- Carries a soft roller at the end of a sprung rod, which presses it onto adhesive tape with up to 20 N.
- Datum: the rod end's mounting face, z = 0, with z toward the roller; y along the roller, from its middle.
- Rod end: a channel 14.3 mm wide, 4 mm deep and 30 mm long in y, with M3 threads in its floor (z = 0) at y = ±7.
- Roller axis: z = 26. Tyre 27 mm across; roller body ends at y = ±36.
- Axle: fixed, ends at y = ±36.9, with an M3 thread in each end.
- Room: when the roller presses on a tape guide, the guide's bracket comes within 13 mm of the roller's axis, just outside the roller's ends.
- The roller must come out with a screwdriver. Five a year.

A U bent from one strip joins both axle ends to the rod. S235, 3 mm thick, bends cleanly at a 3 mm inside radius; paint keeps rust off.

The strip is 14 mm wide, so the rod end's channel keeps it square to the rod, and two countersunk M3 screws only hold it there. Their heads lie flush under the roller. Tyre and web are 26 - 3 - 13.5 = 9.5 mm apart.

Each ear carries 10 N. From the ear's middle to the end of the rod end is 23.5 mm, so the web sees 235 N mm, or 11 MPa.

The ears' inner faces are 74 mm apart for an axle of 73.8 mm. That leaves room for paint and bending error, and the screws draw the ears in. The ears end in a 7 mm radius round the axle, nearly 6 mm clear of the guide's bracket. The 3.1 mm axle holes fit M3 closely and are drilled in line after bending.

The model, in OpenSCAD:

```openscad
// Fork. Its web lies on z = 0 and its ears point up.

$fn = 96;
eps = 0.01;

CLEAR_3 = 3.4;  // clearance hole, ISO 273
SINK = 2.24;  // head of an ISO 10642 screw, in diameters
ARM_L = 172;
ROD_END_TOP = 130;
ROD_END_H = 20;
ROD_END_LIP = 4;
FORK_W = 14;
FORK_T = 3;
FORK_R = 3;
FORK_OUT = 40;
FORK_SCREWS = 7;
FORK_AT = ROD_END_TOP + ROD_END_H - ROD_END_LIP;
FORK_DROP = ARM_L - FORK_AT;
AXLE_HOLE = 3.1;

// A hole from the origin up along z, with a 90 degree countersink of that diameter.
module hole(d, depth, sink = 0) {
    translate([0, 0, -eps])
        cylinder(d = d, h = depth + 2 * eps);
    if (sink > 0)
        translate([0, 0, -eps])
            cylinder(r1 = sink / 2 + eps, r2 = d / 2 - eps, h = (sink - d) / 2 + 2 * eps);
}

// A rectangle that stands on y = 0, with its lower corners rounded.
module outline(half, height, r) {
    hull() {
        for (x = [r - half, half - r])
            translate([x, r])
                circle(r);
        translate([-half, r])
            square([2 * half, height - r]);
    }
}

// Section of a U that is bent from sheet, standing on y = 0.
module channel(half, height, t, r) {
    difference() {
        outline(half, height, r + t);
        translate([0, t])
            outline(half - t, height - t + eps, r);
    }
}

difference() {
    union() {
        rotate([90, 0, 90])
            linear_extrude(FORK_W, center = true)
                channel(FORK_OUT, FORK_DROP, FORK_T, FORK_R);
        for (y = [-FORK_OUT, FORK_OUT - FORK_T])
            translate([0, y, FORK_DROP])
                rotate([-90, 0, 0])
                    cylinder(r = FORK_W / 2, h = FORK_T);
    }
    translate([0, -FORK_OUT, FORK_DROP])
        rotate([-90, 0, 0])
            hole(AXLE_HOLE, 2 * FORK_OUT);
    for (y = [-FORK_SCREWS, FORK_SCREWS])
        translate([0, y, FORK_T])
            rotate([180, 0, 0])
                hole(CLEAR_3, FORK_T, SINK * 3);
}
```
